This is the rail of a belt-driven linear module, 1,260 mm long between two end housings, and a gantry robot uses two, so 200 a year. Heights are from the rail's base and widths from its middle. It holds two hardened 10 mm guide rods at ±34 mm, 59 mm up, whose outer sides stay free for grooved rollers. A 30 mm wide belt runs along its top with its back at 74 mm, in clamps 35 mm wide that reach down to 66.5 mm, and returns 24 to 28 mm up, protected from knocks. Each housing has four M5 clearance holes at ±30 mm, 7 and 69 mm up. Posts 1,040 mm apart grip the rail across 80 mm and pull on it 20 mm up; sensors, trays and cables must attach anywhere along it. It works in cardboard dust.

Everything the rail does is the same along its length, and 250 m a year repays a die, so it is an extrusion in 6063-T6.

The base is 80 mm wide and the top lies at 74 mm. A groove there, 37 mm wide and 9 mm deep, clears the belt clamps by 1 mm a side and 1.5 mm below. The returning belt runs in the closed lower chamber. Most walls are 1.6 mm.

Each rod lies in a round seat whose lips reach 1.5 mm past the rod's middle. The gap between them is then 9.5 mm, so a 10 mm rod cannot leave, while its outer side stays open to the rollers. The seats are extruded wider and the lips rolled shut on the rods, which saves screws along the rail.

Four slots take M5 nuts: one in each flank at 20 mm for posts, trays and sensors, and two in the base. Four ports are part of the section, so the ends need only be milled square and tapped M5, 14 mm deep.

The model, in CadQuery:

```python
"""X profile."""

import cadquery as cq

X_LENGTH = 1260
BASE, NECK, SHOULDER, AXIS, ROD_Y, PORT_Y, SLOT_Y = 80, 60, 45, 49, 34, 30, 15
WALL, PORT_BOSS, ROD_BACK = 1.6, 4.5, 2.5
BELT_UP, ROD_UP, PORT_UP, PORT_LOW = 25, 10, 20, 7  # profile top, rods and upper screws above the pulley axis; lower screws above the base
ROD, GROOVE_W, GROOVE_D, PORT_TAP = 10, 37, 9, 14
ROD_LIP = 1.5  # the lips past a rod's middle
SLOT_Z, SLOT_LIP, SLOT_HALF, SLOT_DEPTH = 20, 2, 5.75, 7.5  # T-slots for M5 nuts
CORE = {3: 2.5, 4: 3.3, 5: 4.2, 6: 5, 8: 6.8}
BOTH = (1, -1)

length = X_LENGTH
top = AXIS + BELT_UP
rod_z = AXIS + ROD_UP
ports = [(side * PORT_Y, z) for side in BOTH for z in (PORT_LOW, AXIS + PORT_UP)]


def section_plane(x=-length / 2):
    return cq.Workplane("YZ", origin=(x, 0, 0))


def outline(points, radius):
    """A bar over the whole length, with rounded corners."""
    return section_plane().polyline(points).close().extrude(length).edges("|X").fillet(radius)


def mirrored(half):
    return half + [(-a, b) for a, b in reversed(half)]


def rail_section():
    """Belt groove on top, a rod in each flank, four 6 mm slots; the belt returns in the lower chamber."""
    base, neck, head, groove = BASE / 2, NECK / 2, ROD_Y + ROD_LIP, GROOVE_W / 2
    skin = mirrored([(base, 0), (base, SHOULDER), (neck, SHOULDER + 2), (neck, rod_z - 8), (head, rod_z - 7), (head, top), (groove, top), (groove, top - GROOVE_D)])
    slot = outline(mirrored([(3.1, -1), (3.1, SLOT_LIP), (SLOT_HALF, SLOT_LIP), (SLOT_HALF, SLOT_DEPTH)]), 0.4)
    rim, back, core, web = SLOT_HALF + WALL, SLOT_DEPTH + WALL, ROD_Y - ROD / 2 - ROD_BACK, SHOULDER + 2
    lower = mirrored([(SLOT_Y - rim, WALL), (SLOT_Y - rim, back), (PORT_Y - PORT_BOSS - 1, back), (base - back, SLOT_Z - rim), (base - back, SLOT_Z + rim),
                      (base - WALL, SLOT_Z + rim), (base - WALL, SHOULDER - 1.4), (neck - 1, web - WALL)])
    floor, ear = top - GROOVE_D - WALL, PORT_Y - PORT_BOSS
    upper = mirrored([(neck - WALL, web), (neck - WALL, rod_z - 7), (core, rod_z - 4), (core, floor),
                      (ear, floor + 2), (ear, top - WALL), (groove + WALL, top - WALL), (groove + WALL, floor)])
    corners = [[(side * y, z) for y, z in ((PORT_Y + PORT_BOSS, WALL), (base - WALL, WALL), (base - WALL, SLOT_Z - rim), (PORT_Y + PORT_BOSS, SLOT_Z - rim))] for side in BOTH]

    section = outline(skin, 0.8)
    for side in BOTH:
        section = section.cut(slot.translate((0, side * SLOT_Y, 0)))
        section = section.cut(slot.rotate((0, 0, 0), (1, 0, 0), side * 90).translate((0, side * base, SLOT_Z)))
    for room in (lower, upper, *corners):
        section = section.cut(outline(room, 1))
    rods = section_plane().pushPoints([(side * ROD_Y, rod_z) for side in BOTH]).circle(ROD / 2).extrude(length)
    screws = section_plane().pushPoints(ports).circle(CORE[5] / 2).extrude(length)
    return section.cut(rods).cut(screws)


rail = rail_section()
for end in BOTH:
    rail = rail.cut(section_plane(end * length / 2).pushPoints(ports).circle(5 / 2).extrude(-end * PORT_TAP))

result = rail
```
